Under a robot's axle beam hangs a steering unit; this part holds its bearings, gears and servo. Datum: steering axis and beam underside. Depth runs down, y inboard.

- Beam, which covers the gears: M5 at (±36, 38), (±20, 112); 5 mm dowels at (±31, 70).
- Two taper bearings 25 x 47 x 15, back to back about a 1.75 mm DIN 472 clip, from depth 17 to 48.75.
- Gears, depth 4 to 16: tip radii 39.8, 21, 14.3 at y = 0, 57.75, 90. The middle one runs on a fixed 8 mm pin.
- Servo from below at y = 90, depth 29: 25 mm pilot, four M4 on a 35 mm circle.
- A 5 mm pin under the large gear, radius 31, down to depth 22, outboard when straight: free to ±120°, stopped by 130°.
- Wheel shocks at depth 133: 2 kN up, 1.1 kN lengthwise.
- Room: ±48 lengthwise, y -65 to 130; shaft flange at depth 50.
- 1,600 a year.

Gear mesh depends on the distances between bearing bore, idler pin and servo pilot. I mill the part from 6061 and cut all three from above in one set-up; a second set-up frees the boss below.

The top is an open chamber 18 mm deep, made of three overlapping circles. Those round the two larger gears leave over 2 mm to the teeth. The third is 23 mm in radius, more than the pinion needs, because the servo's screw heads lie there, sunk below the floor.

The floor is 11 mm thick. A curved groove in it, 6 mm wide and 5 deep, guides the stop pin and ends it at about 126°, so the stop needs no extra piece.

Below the floor, a 60 mm boss carries the bore down to depth 48. One clip groove between the outer rings locates both bearings. The bore is 46.98 mm, a light grip.

Outside, the body is 92 mm wide round the large gear and narrows inboard to 56.

The model, in FreeCAD:

```python
"""Steering housing. z runs up from the ground under the steering axis; the beam's underside, depth 0, is at z = 196."""

import math
import FreeCAD as App
import Part
from FreeCAD import Vector

GRIP = 0.01
BEARING_SEAT_R = 23.5 - GRIP
CLIP_TOP = 164
CLIP_SLOT = 1.85
CLIP_R = 24.75
BOSS_UNDER = 148
HOUSING_UNDER = 167
FLOOR_Z = 178
BEAM_UNDER = 196
HOUSING_R, HOUSING_BOSS_R, HOUSING_WAIST, HOUSING_TAIL, TAIL_HALF, TAIL_R = 46, 30, 45, 120, 28, 8
MODULE = 1.5
GEAR_TEETH = 51
IDLER_TEETH = 26
PINION_TEETH = 17
IDLER_Y = MODULE * (GEAR_TEETH + IDLER_TEETH) / 2
MOTOR_Y = IDLER_Y + MODULE * (IDLER_TEETH + PINION_TEETH) / 2
CHAMBERS = ((0, 42), (IDLER_Y, 23.5), (MOTOR_Y, 23))  # y, radius
MOTOR_BOLT_R, MOTOR_PILOT_R, MOTOR_SINK = 17.5, 12.5, 4.5  # 42 mm planetary gearbox face
HOUSING_SCREWS = ((-36, 38), (36, 38), (-20, 112), (20, 112))
HOUSING_DOWELS = ((-31, 70), (31, 70))
STOP_ANGLE = 125
STOP_R = 31
STOP_W = 6
STOP_DEEP = 5


def polar(radius, degrees):
    return radius * math.cos(math.radians(degrees)), radius * math.sin(math.radians(degrees))


def outline(points, z):
    """A level face at height z through corners (u, v, radius)."""
    corners = [Vector(u, v, z) for u, v, _ in points]
    arcs = []
    for i, corner in enumerate(corners):
        radius = points[i][2]
        back = (corners[i - 1] - corner).normalize()
        ahead = (corners[(i + 1) % len(corners)] - corner).normalize()
        half = back.getAngle(ahead) / 2
        inward = (back + ahead).normalize()
        run = radius / math.tan(half)
        middle = corner + inward * (radius / math.sin(half) - radius)
        arcs.append((corner + back * run, middle, corner + ahead * run))
    edges = []
    for i, arc in enumerate(arcs):
        edges.append(Part.Arc(*arc).toShape())
        edges.append(Part.LineSegment(arc[2], arcs[(i + 1) % len(arcs)][0]).toShape())
    return Part.Face(Part.Wire(edges))


def both_sides(points):
    """The corners of an outline that is symmetric about u = 0, from those of its right half."""
    return [*points, *[(-p[0], *p[1:]) for p in reversed(points)]]


def turned(profile):
    """A solid of revolution about z from corners (r, z)."""
    points = [Vector(r, 0, z) for r, z in profile]
    face = Part.Face(Part.makePolygon(points + points[:1]))
    return face.revolve(Vector(0, 0, 0), Vector(0, 0, 1), 360)


def ring(bore_r, outer_r, z0, z1):
    return turned([(bore_r, z0), (outer_r, z0), (outer_r, z1), (bore_r, z1)])


def blind_thread(d, core, thread, drilled, tip=0.18):
    """A blind hole down from z = 0, tapped or for a dowel, with its drill point: 0.18 of the core for a 140 degree drill."""
    return turned([(0, 0), (d / 2, 0), (d / 2, -thread), (core / 2, -thread), (core / 2, -drilled), (0, -drilled - tip * core)])


MOTOR_SCREWS = [(x, y + MOTOR_Y) for x, y in (polar(MOTOR_BOLT_R, a) for a in (45, 135, 225, 315))]


def seat(radius, deep):
    """A register bore down from z = 0, with its lead-in."""
    return turned([(0, 0), (radius + 0.4, 0), (radius, -0.4), (radius, -deep), (0, -deep)])


def arc_slot(radius, start, end, width, z):
    """A level face at height z: a round-ended slot along an arc about the z axis."""
    def at(r, degrees):
        return Vector(*polar(r, degrees), z)

    inner, outer, middle = radius - width / 2, radius + width / 2, (start + end) / 2
    cap = math.degrees(width / 2 / radius)
    start_tip = at(radius, start) + Vector(*polar(width / 2, start - 90), 0)
    end_tip = at(radius, end) + Vector(*polar(width / 2, end + 90), 0)
    return Part.Face(Part.Wire([
        Part.Arc(at(outer, start), at(outer, middle), at(outer, end)).toShape(),
        Part.Arc(at(outer, end), end_tip, at(inner, end)).toShape(),
        Part.Arc(at(inner, end), at(inner, middle), at(inner, start)).toShape(),
        Part.Arc(at(inner, start), start_tip, at(outer, start)).toShape(),
    ]))


HOUSING_PLAN = both_sides([(HOUSING_R, -HOUSING_R, HOUSING_R - 1), (HOUSING_R, HOUSING_WAIST, 20), (TAIL_HALF, HOUSING_TAIL, TAIL_R)])
HOUSING_THREAD, HOUSING_DRILLED, DOWEL_DEEP = 10, 14, 10

housing = outline(HOUSING_PLAN, HOUSING_UNDER).extrude(Vector(0, 0, BEAM_UNDER - HOUSING_UNDER))
housing = housing.fuse(Part.makeCylinder(HOUSING_BOSS_R, HOUSING_UNDER - BOSS_UNDER, Vector(0, 0, BOSS_UNDER))).removeSplitter()

for y, radius in CHAMBERS:  # gear chamber
    housing = housing.cut(Part.makeCylinder(radius, BEAM_UNDER - FLOOR_Z, Vector(0, y, FLOOR_Z)))
housing = housing.removeSplitter()

# the stop pin's groove
groove = arc_slot(STOP_R, -90 - STOP_ANGLE, -90 + STOP_ANGLE, STOP_W, FLOOR_Z)
housing = housing.cut(groove.extrude(Vector(0, 0, -STOP_DEEP)))

for y, radius in ((0, BEARING_SEAT_R), (IDLER_Y, 4 - GRIP), (MOTOR_Y, MOTOR_PILOT_R)):  # 32005 bearings, idler pin, gearbox pilot
    housing = housing.cut(seat(radius, 40).translated(Vector(0, y, FLOOR_Z)))
for y, z, radius in ((0, BOSS_UNDER, BEARING_SEAT_R), (MOTOR_Y, HOUSING_UNDER, MOTOR_PILOT_R)):
    upward = seat(radius, 1).rotated(Vector(0, 0, 0), Vector(1, 0, 0), 180)
    housing = housing.cut(upward.translated(Vector(0, y, z)))
housing = housing.cut(ring(20, CLIP_R, CLIP_TOP - CLIP_SLOT, CLIP_TOP))

for x, y in MOTOR_SCREWS:
    housing = housing.cut(Part.makeCylinder(2.25, FLOOR_Z - BOSS_UNDER, Vector(x, y, BOSS_UNDER)))
    housing = housing.cut(Part.makeCylinder(4, MOTOR_SINK, Vector(x, y, FLOOR_Z - MOTOR_SINK)))
for x, y in HOUSING_SCREWS:
    housing = housing.cut(blind_thread(5, 4.2, HOUSING_THREAD, HOUSING_DRILLED).translated(Vector(x, y, BEAM_UNDER)))
for x, y in HOUSING_DOWELS:
    housing = housing.cut(blind_thread(5 - 2 * GRIP, 4.8, DOWEL_DEEP, DOWEL_DEEP + 1).translated(Vector(x, y, BEAM_UNDER)))

result = housing.removeSplitter()
Part.show(result)
```
